- Keeps heat in at the left side wall of an incubator chamber that runs at up to 60 °C in a room at about 20 °C.
- Datum: heights from the cabinet floor, depth from the chamber's middle, positive to the rear.
- Chamber wall: flat steel, from -290 to 290 mm. It stands on the cabinet floor and ends under a top plate that slopes 10°, 544 mm up at the front and 647 mm at the rear.
- Outer cabinet wall: 62 mm from the chamber wall.
- Two reinforcing plates, 60 x 32 mm and tilted 10°, stand out 6.35 mm from the chamber wall. Their middles are at depth -16, height 569 mm, and at depth 255, height 617 mm. Studs pass through them.
- Heat loss through this wall: 25 W at most.
- It must not sag in years of shaking at up to 7 Hz.
- 400 a year.

The limit of 25 W sets the thickness. With foam of about 0.04 W/mK, 20 mm over 0.336 m² passes 0.04 x 0.336 / 0.02 = 0.67 W/K, or 27 W at 40 K, which alone would be over the limit. It also leaves 42 mm free to the outer wall. The still air there (about 0.18 m²K/W) and the outer wall's surface (about 0.13) add to the foam's 0.5, so the foam passes 0.336 x 40 / 0.81 = 17 W. The 0.01 m² left bare at the notches and along the top passes 0.01 x 40 / 0.31 = 1 W more, which makes 18 W in all. Foam of 10 mm would pass 0.336 x 40 / 0.56 = 24 W, and with the bare parts 24 + 1.3 = 25.3 W, just over the limit.

The slab is cut flat from foam sheet and glued to the chamber wall. It stands on the cabinet floor, so the glue holds it against the wall but does not carry its weight. It covers the wall's full 580 mm, and its top follows the 10° slope, 8 mm below the top plate.

The reinforcing plates would hold the foam off the wall, so it has two notches, 74 mm wide and tilted like the plates, with at least 3.5 mm round them. Both are open at the top. The rear one takes the slab's whole upper corner, because only a thin sliver would be left beside it.

The model, in CadQuery:

```python
"""Short insulation.

x is the depth from the chamber's middle, positive to the rear. y is the height above the room's floor:
the cabinet floor, the brief's datum, is at y = BAY_Z = 298.04. z is the thickness, toward the chamber.
"""

from math import cos, radians, tan
import cadquery as cq

THIN = 1.52
THICK = 3.04
HALF_D = 370
BOTTOM = 295
FRONT_TOP = 830
SLOPE = 10
RISE = tan(radians(SLOPE))
RIM_Z = FRONT_TOP + HALF_D * RISE
RIM = cq.Location((0, 0, RIM_Z), (SLOPE, 0, 0))
BAY_Z = BOTTOM + THICK
CHAMBER_D = 580
WALL_Y = CHAMBER_D / 2
FOAM_T, FOAM_DROP = 20, 8
FRAME_W = 14.5
HINGE_T = 3
PIN_W = FRAME_W - HINGE_T / 2
PIN_U = (HALF_D + HINGE_T / 2) / cos(radians(SLOPE)) + PIN_W * RISE
STRUT_FOOT = (PIN_U - 125, -25)
STAY_FOOT = (PIN_U - 400, -25)
WALL_PINS = [(RIM * cq.Location((0, u, w))).toTuple()[0] for u, w in (STRUT_FOOT, STAY_FOOT)]


def top(y, w=0):
    """Height of the plane w above the rim, at y."""
    return RIM_Z + y * RISE + w / cos(radians(SLOPE))


result = (
    cq.Workplane("XY")
    .polyline([
        (-WALL_Y, BAY_Z),
        (WALL_Y, BAY_Z),
        (WALL_Y, top(WALL_Y, -THIN) - FOAM_DROP),
        (-WALL_Y, top(-WALL_Y, -THIN) - FOAM_DROP),
    ])
    .close()
    .extrude(FOAM_T)
)

for _, y, z in WALL_PINS:  # notches for the strut plates
    notch = (
        cq.Workplane("XY")
        .box(74, 80, 3 * FOAM_T)
        .rotate((0, 0, 0), (0, 0, 1), SLOPE)
        .translate((y, z + 20, FOAM_T / 2))
    )
    result = result.cut(notch)
```
